This is the rigid back of a walking exoskeleton and the tray for its electronics; 100 a year. Millimetres: x from the centreline, z from the bottom edge, d back from the front face.

- Pelvic beam: face at d 20, below z 78; M5 screws at x ±22, ±60, z 15, 69. Both hip drives together bend this joint with 174 N m.
- Lid at d 46: M4 at x ±63, z 89, 142, 214, 282, 376, 519. Back plate at d 0: the same, without z 89.
- Boards 108 x 90 at z 276 and 108 x 60 at z 461, screws 5 in from their edges.
- Two hot diodes on the lower board, x ±32, z 274, with 22 mm square, 2 mm soft pads under the board.
- Braking resistor 80 x 40 at z 122, screws x ±35, to be cooled.
- Each side: M16 gland at z 116, d 28; 17 mm lead hole at z 188, d 24.
- Controller cradle on top, at z 526: M4 at x ±22, d 12.

Batteries start at x ±71.

A tray milled from one block of 6061 is frame, housing and heat sink together, with no joints to loosen. At 100 a year it needs no mould.

The walls are 4 mm and the floor 3 mm, 46 mm deep overall. Above the foot, the weakest section is at the gland holes. There the open tray still has about 2,950 mm³, so 174 N m gives 59 MPa even without the lid.

The foot is 20 mm thick and pocketed in the middle to save mass. Its two screw rows are 54 mm apart: 174 / 0.054 = 3.2 kN a row, or 0.8 kN a screw.

The walls thicken into bosses where the lid and back plate screw on. Posts 6 mm high carry the boards. Two recessed lands rise under the diodes and squeeze their pads by 0.3 mm, and a 3 mm land takes the resistor. All pockets have corner radii for the cutter. The tray is 140 mm wide, 1 mm clear of each battery, and anodised.

The model, in build123d:

```python
"""Spine. The rigid back: a tray for the electronics, with a foot that bolts to the pelvic beam.
The origin lies midway between the hip axes, with Y to the back and Z up: the bottom edge (z 0) is at Z = 44, the front face (d 0) at Y = 128."""

import math
from build123d import *

SLIDE_Z = (64, 108)
BEAM_FRONT = 148
BEAM_WALL = 10
BEAM_ROWS = (SLIDE_Z[0] - BEAM_WALL / 2, SLIDE_Z[1] + BEAM_WALL / 2)
SPINE_SCREWS = [(x, z) for x in (-60, -22, 22, 60) for z in BEAM_ROWS]
SPINE_HALF, SPINE_Y, SPINE_Z, SPINE_WALL, SPINE_FLOOR = 70, (128, 174), (44, 570), 4, 3
LID_FOOT = 122
BELT_Z = (186, 258)
SIDE_Z = 326
LID_SCREWS = [(x, z) for x in (-63, 63) for z in (133, *BELT_Z, SIDE_Z, 420, 563)]
WING_TAIL = 160
POST_H, POWER_AT, POWER_SIZE, COMPUTER_AT, COMPUTER_SIZE, BOARD_INSET = 6, 320, (108, 90), 505, (108, 60), 5
DIODE_AT, DIODE_LAND, DIODE_RECESS = (32, -2), 25, 0.8  # the packs' diodes give their heat to two lands of the spine
DIODE_PAD, DIODE_PAD_T, DIODE_SQUEEZE = 22, 2, 0.3  # a gap pad lies in each land's recess, under the power board
GLAND_D = 16
GLAND_AT = (156, 160)
PACK_LEAD_AT = (152, 232)
PACK_LEAD_HOLE = 17
DUMP_SIZE = (80, 40, 10)
DUMP_AT = 166
DUMP_SCREWS = (-35, 35)
DUMP_LAND = 3
PENDANT_AT = (156, 626)
CRADLE_SCREWS = (-22, 22)
CLEAR = {3: 3.4, 4: 4.5, 5: 5.5, 6: 6.6, 8: 9}
X, Y, Z = Vector(1, 0, 0), Vector(0, 1, 0), Vector(0, 0, 1)
ARC = "arc"
CUT = Mode.SUBTRACT


def on(x, y, z, way=Z):
    """A place on a face, with its Z pointing out of that face."""
    return Plane((x, y, z), x_dir=Y if abs(way.X) > 0.9 else X, z_dir=way).location


def outline(*corners):
    """A sketch through corners (x, y) or (x, y, radius); (x, y, ARC) is a point on an arc between its neighbours."""
    points, runs = [Vector(*c[:2]) for c in corners], []
    for k, (corner, p) in enumerate(zip(corners, points)):
        before, after, r = points[k - 1], points[(k + 1) % len(points)], corner[2] if len(corner) > 2 else 0
        if r == ARC:
            runs.append((before, p, after))
        elif r:
            a, b = (before - p).normalized(), (after - p).normalized()
            half = math.acos(a.dot(b)) / 2
            runs.append((p + a * (r / math.tan(half)), p + (a + b).normalized() * (r / math.sin(half) - r), p + b * (r / math.tan(half))))
        else:
            runs.append((p,))
    with BuildSketch() as sketch:
        with BuildLine():
            for last, run in zip(runs[-1:] + runs, runs):
                if (run[0] - last[-1]).length > 1e-6:
                    Line(last[-1], run[0])
                if len(run) == 3:
                    ThreePointArc(*run)
        make_face()
    return sketch.sketch


def both_sides(*corners):
    """The corners of a right half, and those of the left."""
    return [*corners, *((-c[0], *c[1:]) for c in reversed(corners))]


def rect(x0, x1, y0, y1, r=0):
    return outline((x0, y0, r), (x1, y0, r), (x1, y1, r), (x0, y1, r))


def centred(w, h, r=0):
    return rect(-w / 2, w / 2, -h / 2, h / 2, r)


def discs(d, *centres):
    with BuildSketch() as sketch:
        with Locations(*(centres or [(0, 0)])):
            Circle(d / 2)
    return sketch.sketch


def pad(sketch, start, end, plane=Plane.XY, mode=Mode.ADD):
    extrude(plane.offset(min(start, end)) * sketch, amount=abs(end - start), dir=plane.z_dir, mode=mode)


def pad_y(sketch, y0, y1, mode=Mode.ADD):
    """Extrudes a sketch in X and Z along Y."""
    pad(sketch, -y0, -y1, Plane.XZ, mode)


def turned(*profile, at=Pos(), mode=Mode.ADD):
    """Revolves corners (radius, z) about Z."""
    revolve(at * (Plane.XZ * outline(*profile)), Axis.Z.located(at), mode=mode)


def holes(places, d, depth, mouth=0):
    """Holes into the faces at these places; mouth is the diameter of a 90 degree countersink."""
    rim = [(d / 2, (d - mouth) / 2), (mouth / 2, 0)] if mouth else [(d / 2, 0)]
    with BuildPart() as drill:
        turned((0, 0), (0, -depth), (d / 2, -depth), *rim)
    with Locations(*places):
        add(drill.part, mode=CUT)


def board_screws(size):
    return [(a * (size[0] / 2 - BOARD_INSET), b * (size[1] / 2 - BOARD_INSET)) for a in (1, -1) for b in (1, -1)]


BOARD_Y, DUMP_Y = SPINE_Y[0] + SPINE_FLOOR + POST_H, SPINE_Y[0] + SPINE_FLOOR + DUMP_LAND
BOARD_POSTS = [(x, at + z) for at, size in ((POWER_AT, POWER_SIZE), (COMPUTER_AT, COMPUTER_SIZE)) for x, z in board_screws(size)]
DIODE_LANDS = [(side * DIODE_AT[0], BOARD_Y - DIODE_PAD_T + DIODE_SQUEEZE, POWER_AT + DIODE_AT[1]) for side in (1, -1)]
WING_SCREWS = [p for p in LID_SCREWS if p[1] > WING_TAIL]

with BuildPart() as part:
    floor, wall, boss = SPINE_Y[0] + SPINE_FLOOR, SPINE_HALF - SPINE_WALL, SPINE_HALF - 12
    pad_y(rect(-SPINE_HALF, SPINE_HALF, *SPINE_Z, 6), *SPINE_Y)
    pad_y(rect(-SPINE_HALF, SPINE_HALF, SPINE_Z[0], LID_FOOT), BEAM_FRONT, SPINE_Y[1], CUT)
    low, *between, high = sorted({z for _, z in LID_SCREWS})
    bosses = [p for z in between for p in ((wall, z - 15, 7), (boss, z - 5, 4), (boss, z + 5, 4), (wall, z + 15, 7))]
    pad_y(outline(*both_sides((boss - 6, LID_FOOT + 5, 7), (wall, low + 16, 7), *bosses, (wall, high - 12, 7), (boss - 4, high, 7))), floor, SPINE_Y[1], CUT)
    pad_y(rect(-boss, boss, BEAM_ROWS[0] + 10, BEAM_ROWS[1] - 10, 8), floor + 2, BEAM_FRONT, CUT)
    pad_y(discs(7, *BOARD_POSTS), floor, BOARD_Y)
    holes([on(x, BOARD_Y, z, Y) for x, z in BOARD_POSTS], 3, 6.5)
    for x, y, z in DIODE_LANDS:
        pad_y(Pos(x, z) * centred(DIODE_LAND, DIODE_LAND, 8), floor, y + DIODE_RECESS)
        pad_y(Pos(x, z) * centred(DIODE_PAD + 0.2, DIODE_PAD + 0.2, 7), y, BOARD_Y, CUT)
    pad_y(Pos(0, DUMP_AT) * centred(*DUMP_SIZE[:2], 3), floor, DUMP_Y)
    holes([on(x, DUMP_Y, DUMP_AT, Y) for x in DUMP_SCREWS], 4, SPINE_FLOOR + DUMP_LAND)
    holes([on(x, SPINE_Y[1], z, Y) for x, z in LID_SCREWS] + [on(x, SPINE_Y[0], z, -Y) for x, z in WING_SCREWS], 4, 12.5)
    holes([on(x, SPINE_Y[0], z, -Y) for x, z in SPINE_SCREWS], CLEAR[5], BEAM_FRONT - SPINE_Y[0])
    holes([on(x, SPINE_Y[0], z, -Y) for x, z in SPINE_SCREWS], 10, 6)
    holes([on(side * SPINE_HALF, *GLAND_AT, X * side) for side in (1, -1)], GLAND_D, SPINE_WALL)  # M16 x 1.5 for a cable gland
    holes([on(side * SPINE_HALF, *PACK_LEAD_AT, X * side) for side in (1, -1)], PACK_LEAD_HOLE, SPINE_WALL + 1)
    holes([on(x, PENDANT_AT[0] - 16, SPINE_Z[1]) for x in CRADLE_SCREWS], 4, SPINE_Z[1] - high)

result = part.part
```
